An energy chain beside a robot track lies in a sheet tray 140 mm wide, which needs a bracket about every metre along the outer face of a steel beam. From that face and the beam's underside, the tray's floor rests 53 mm up with its centre line 88 mm out, and is held from above by two M6 screws 58 and 118 mm out; the beam offers two M8 threads 50 mm apart, 25 mm up, and a guard covers its face from 58 mm upward. Tray, chain and cables weigh about 120 N per bracket, for which 200 N is allowed, in a shop with coolant mist; 240 brackets a year.

What is asked for is a small shelf that fits below the guard and takes screws from above. An angle bent from 6 mm S235 does it with one fold.

The shelf is 150 mm long and 80 wide, with its top at 53 mm, 5 mm under the guard. The leg runs down 43 mm and has two 9 mm holes for the M8 screws.

The 6 mm comes from the tray's screws: it holds six turns of M6 thread, so nobody has to reach under the tray with a nut. Strength follows easily. The weakest section is at the M8 holes, where 62 mm of width is left: 200 N × 85 mm over 372 mm³ is 46 MPa.

The bracket is painted, with the threads masked.

The part in FreeCAD (millimetres):

```python
"""Tray bracket. y counts from the beam's face, and z from the floor, with the beam's underside at 750.
CHAIN_Y alone counts from the middle of the track, which lies BED_W / 2 behind that face."""

import math
import FreeCAD as App
import Part
from FreeCAD import Vector

PY = Vector(0, 1, 0)
PZ = Vector(0, 0, 1)


def both(v, about=0):
    return (about - v, about + v)


BED_W = 800
BRACKET_BOLT_X = both(25)
BRACKET_BOLT_Z = 775
CHAIN_Y = 488
CHAIN_BOLT_Y = both(30)
TRAY_Z = 803
LENGTH, BOTTOM_Z = 150, 760
T, RADIUS, WIDTH = 6, 6, 80  # sheet thickness, inner bend radius, width along x


def fold_section():
    """The section of bent sheet: its two faces, with the inner and outer radius at each bend."""
    x = -WIDTH / 2
    outer = RADIUS + T
    cy, cz = outer, TRAY_Z - outer  # centre of the bend

    def on_bend(r):
        return Vector(x, cy - r * math.sqrt(0.5), cz + r * math.sqrt(0.5))

    top_end = Vector(x, LENGTH, TRAY_Z)
    top_bend = Vector(x, cy, TRAY_Z)
    back_bend = Vector(x, 0, cz)
    back_end = Vector(x, 0, BOTTOM_Z)
    front_end = Vector(x, T, BOTTOM_Z)
    front_bend = Vector(x, T, cz)
    under_bend = Vector(x, cy, TRAY_Z - T)
    under_end = Vector(x, LENGTH, TRAY_Z - T)
    edges = [
        Part.LineSegment(top_end, top_bend).toShape(),
        Part.Arc(top_bend, on_bend(outer), back_bend).toShape(),
        Part.LineSegment(back_bend, back_end).toShape(),
        Part.LineSegment(back_end, front_end).toShape(),
        Part.LineSegment(front_end, front_bend).toShape(),
        Part.Arc(front_bend, on_bend(RADIUS), under_bend).toShape(),
        Part.LineSegment(under_bend, under_end).toShape(),
        Part.LineSegment(under_end, top_end).toShape(),
    ]
    return Part.Face(Part.Wire(edges))


sheet = fold_section().extrude(Vector(WIDTH, 0, 0))

holes = [Part.makeCylinder(9 / 2, T, Vector(x, 0, BRACKET_BOLT_Z), PY) for x in BRACKET_BOLT_X]
holes += [Part.makeCylinder(6 / 2, T, Vector(0, CHAIN_Y - BED_W / 2 + y, TRAY_Z - T), PZ) for y in CHAIN_BOLT_Y]  # tap

result = sheet.cut(holes)
Part.show(result)
```
